Four straight legs carry a spraying drone on the ground, and in flight its tank hangs from them. We need 800 a year.

Each leg leans outward by 20°. Measure along it from the skid's axis. Its lower end goes into a joint with an 18.1 mm bore that ends at 11.5 mm. A brace joint of the same bore slides over it at 105 mm, and a tank clamp grips it at 255 mm. The socket under the body has its mouth at 428.6 mm and its bottom at 459.1 mm. M3 cross bolts pass at 21 and 105 mm, across the drone, and at 441.6 mm, fore and aft.

The loaded drone weighs 27 kg. Allow three times a quarter of that on each leg at touchdown. The bolts should place the leg, not its ends. It gets wet with farm chemicals.

Standing, a leg carries 66 N. Because it leans by 20°, 23 N of that acts across it. If the brace gave no help, the bending moment at the socket's mouth would be 23 x 0.429, or a little under 10 N m.

An 18 mm tube with a 1.5 mm wall has a section modulus of 296 mm³. That gives about 33 MPa standing and 100 MPa at touchdown, well below what 6061-T6 bears before it bends for good. The leg weighs 94 g.

So it is plain drawn tube, sawn to 446.6 mm. The seats are 447.6 mm apart, which leaves 0.5 mm free at each end, and the saw's scatter doesn't move the body. Three 3.1 mm cross holes are drilled in one jig, since they alone set the height and squareness of the gear. The tube is anodised after drilling, against the farm chemicals.

The model, in build123d:

```python
"""Leg, along z from its lower end, which lies 12 up the leg from the skid's axis; x points outward, across the drone."""

import math
from build123d import *

ARM_Z = 485  # arm axes above the floor
PLATE_T = 2
ROOT_H = 42
LOWER_Z = ARM_Z - ROOT_H / 2 - PLATE_T
LEG_D, LEG_WALL, LEG_SPLAY, LEG_Y = 18, 1.5, 20, 50
SKID_X = 260
SKID_L = 470
SLEEVE_D = 32
SKID_Z = SLEEVE_D / 2
TEE_BOLT = 21
TEE_SEAT = 12
BRACE_UP = 105
LEG_SPAN = (LOWER_Z - SKID_Z) / math.cos(math.radians(LEG_SPLAY))
BRACE_X = SKID_X - BRACE_UP * math.sin(math.radians(LEG_SPLAY))
SOCKET_SEAT = 16
SOCKET_BOLT = 33
ROD_L = 140
NOZZLE_PIN = 8
MIN = (Align.CENTER, Align.CENTER, Align.MIN)


def rod(d, start, way, length):
    """A cylinder from a point along a direction: a pin to add, or a hole to take away."""
    return Solid.make_cylinder(d / 2, length, Plane(start, z_dir=way))


ALONG_X, ALONG_Y = (1, 0, 0), (0, 1, 0)
LEG_L = round(LEG_SPAN - SOCKET_SEAT - TEE_SEAT, 1)
RAIL_L, CROSS_L = 2 * (LEG_Y - TEE_SEAT), round(2 * (BRACE_X - TEE_SEAT), 1)
END_BOLT = TEE_BOLT - TEE_SEAT
TUBE_HOLES = {
    "leg": [(END_BOLT, ALONG_X), (BRACE_UP - TEE_SEAT, ALONG_X), (LEG_SPAN - SOCKET_BOLT - TEE_SEAT, ALONG_Y)],
    "skid": [(SKID_L / 2 - LEG_Y, ALONG_X), (SKID_L / 2 + LEG_Y, ALONG_X)],
    "rail": [(END_BOLT, ALONG_X), (RAIL_L - END_BOLT, ALONG_X), (RAIL_L / 2, (math.sin(math.radians(LEG_SPLAY)), -math.cos(math.radians(LEG_SPLAY)), 0))],
    "rod": [(ROD_L - NOZZLE_PIN, ALONG_Y)],
    "cross": [(END_BOLT, ALONG_X), (CROSS_L - END_BOLT, ALONG_X)],
}
d = LEG_D
wall = LEG_WALL
length = LEG_L
cross_holes = TUBE_HOLES["leg"]
hole = 3.1

with BuildPart() as tube:
    Cylinder(d / 2, length, align=MIN)
    Cylinder(d / 2 - wall, length, align=MIN, mode=Mode.SUBTRACT)
    for z, way in cross_holes:
        add(rod(hole, Vector(0, 0, z) - Vector(way) * d, way, 2 * d), mode=Mode.SUBTRACT)

result = tube.part
```
